- Carries two charging contacts on a robot's steel stern and insulates them from it: 43.2 V, 5 A.
- Datum: block centre on the shell's outer face; x sideways, y up, z outward.
- Contacts: copper strips 120 x 12 x 3 mm with round ends, at y ±12.5. Each has M3 screws at x ±45, in brass sleeves 6 mm in diameter and 7 mm long, whose nuts and leads lie behind.
- Shell: window 124 x 44 mm for the leads; M4 nuts behind it at x ±77, y ±20.
- The contacts must stand proud, so that the dock touches them first.
- It must come off from outside, with its leads.
- Room: x ±105, y ±35.
- A bad contact may run hot; 200 a year.

Heat at a worn contact rules out an ordinary plastic, so I take flame-retardant polycarbonate. At 200 a year a mould doesn't pay; the block is milled from the front in one set-up and then faced to thickness.

It measures 176 x 60 x 8 mm and covers the window with a margin all round. Each strip lies in a seat 1.1 mm deep, which stops it turning and leaves it 1.9 mm proud. Between the seats 12.4 mm of plastic remain.

Plastic creeps under a screw, and a loose contact heats up. Under the strips the block is 6.9 mm thick, 0.1 mm less than the sleeves are long, so each M3 screw clamps metal only. The sleeve holes are 6.5 mm.

Four M4 screws from outside sit in counterbores 3 mm deep, where the dock can't catch on their heads.

The model, in FreeCAD:

```python
"""Contact block. Lies on the stern, and insulates the charging contacts from the shell."""

import FreeCAD as App
import Part
from FreeCAD import Vector

SIDES = (1, -1)
clear = {3: 3.4, 4: 4.5, 6: 6.6, 8: 9}  # ISO 273 medium clearance holes


def corners(length, width, x=0, y=0):
    return [(x + a * length / 2, y + b * width / 2) for a in SIDES for b in SIDES]


def slot(length, width, y, z):
    r = width / 2
    x = length / 2 - r
    return Part.Face(Part.Wire([
        Part.LineSegment(Vector(-x, y - r, z), Vector(x, y - r, z)).toShape(),
        Part.Arc(Vector(x, y - r, z), Vector(x + r, y, z), Vector(x, y + r, z)).toShape(),
        Part.LineSegment(Vector(x, y + r, z), Vector(-x, y + r, z)).toShape(),
        Part.Arc(Vector(-x, y + r, z), Vector(-x - r, y, z), Vector(-x, y - r, z)).toShape(),
    ]))


contact_zs = (129, 154)
contact_l = 120
contact_h = 12
contact_screws = 90
sleeve_hole_d = 6.5
contact_z = sum(contact_zs) / 2
contact_block = (176, 60, 8)
contact_seat = 1.1
block_screws, block_sink = (154, 40), (9, 3)

length, width, t = contact_block
block = Part.makeBox(length, width, t, Vector(-length / 2, -width / 2, 0))
block = block.makeFillet(6, [e for e in block.Edges if e.BoundBox.ZLength > t / 2])

cuts = []
for z in contact_zs:
    seat = slot(contact_l + 0.6, contact_h + 0.6, z - contact_z, t)
    cuts.append(seat.extrude(Vector(0, 0, -contact_seat)))
for x, y in corners(*block_screws):
    cuts.append(Part.makeCylinder(clear[4] / 2, t + 2, Vector(x, y, -1)))
    cuts.append(Part.makeCylinder(block_sink[0] / 2, block_sink[1] + 1, Vector(x, y, t - block_sink[1])))
for x, y in corners(contact_screws, contact_zs[1] - contact_zs[0]):
    cuts.append(Part.makeCylinder(sleeve_hole_d / 2, t + 2, Vector(x, y, -1)))
for tool in cuts:
    block = block.cut(tool)

result = block.removeSplitter()
Part.show(result)
```
